Two ball bearings carry the shaft of a small servo motor that may have no play. Their outer rings rest on opposite sides of an aluminium ledge 6.08 mm long, with a bore of 22 mm. A part is needed between the inner rings to set their distance.
- Inner rings: bore 15 mm, outside 17.9 mm
- Shaft: up to 15.012 mm
- Preload: about 30 N, reached when each inner ring is drawn 0.04 mm toward the other
- A screw clamps rings and part together with about 750 N
- The ledge's length varies by a few hundredths from motor to motor
- Running temperature: up to 100 °C

The length does the work here: 6.08 less 0.04 at each end is 6.00 mm. The ledge varies by more than the preload can bear, so spacers are faced, sorted by length in steps of 0.01, and picked for each motor.

I turn it from 6061-T6 so that it grows with the aluminium ledge. A steel one would fall about 6 x 11e-6 x 80 = 0.005 mm behind when hot and shift the preload.

The 15.1 bore slides over the shaft, because the faces locate this part and the bore need not. The outside is 17.5, inside the rings' 17.9 and far from the ledge. Clamping puts 750 N on the 44 mm² or so that touch the chamfered rings, or 17 MPa. Edge breaks of 0.1 in the bore keep its burrs off the faces. The outer edges are broken by 0.1 too, before the spacers are sorted, because they bear on the rings, and a burr there would upset a length that is sorted in steps of 0.01.

The part in build123d (millimetres):

```python
"""Bearing spacer. Clamped between the inner rings: a little shorter than the ledge, it sets the preload."""

from build123d import *

FLANGE_REAR = 21
SEAM = 0.1  # edge break on each side of a seam
BEARING_W = 5
SHAFT_SHOULDER_D, SPACER_BORE = 17.5, 15.1
FRONT_BEARING, REAR_BEARING = 5, FLANGE_REAR - BEARING_W  # front faces of the inner rings
SPACER_FRONT = FRONT_BEARING + BEARING_W


def half_section(corners):
    """The section of a turned piece, from corners (diameter, z) or (diameter, z, chamfer)."""
    with BuildSketch(Plane.XZ) as section:
        Polygon(*[(c[0] / 2, c[1]) for c in corners], align=None)
        for d, z, size in (c for c in corners if len(c) == 3):
            chamfer(section.vertices().sort_by_distance((d / 2, z, 0))[0], size)
    return section.sketch


with BuildPart() as spacer:
    revolve(half_section([(SPACER_BORE, SPACER_FRONT, SEAM), (SHAFT_SHOULDER_D, SPACER_FRONT, SEAM), (SHAFT_SHOULDER_D, REAR_BEARING, SEAM), (SPACER_BORE, REAR_BEARING, SEAM)]), Axis.Z)

result = spacer.part
```
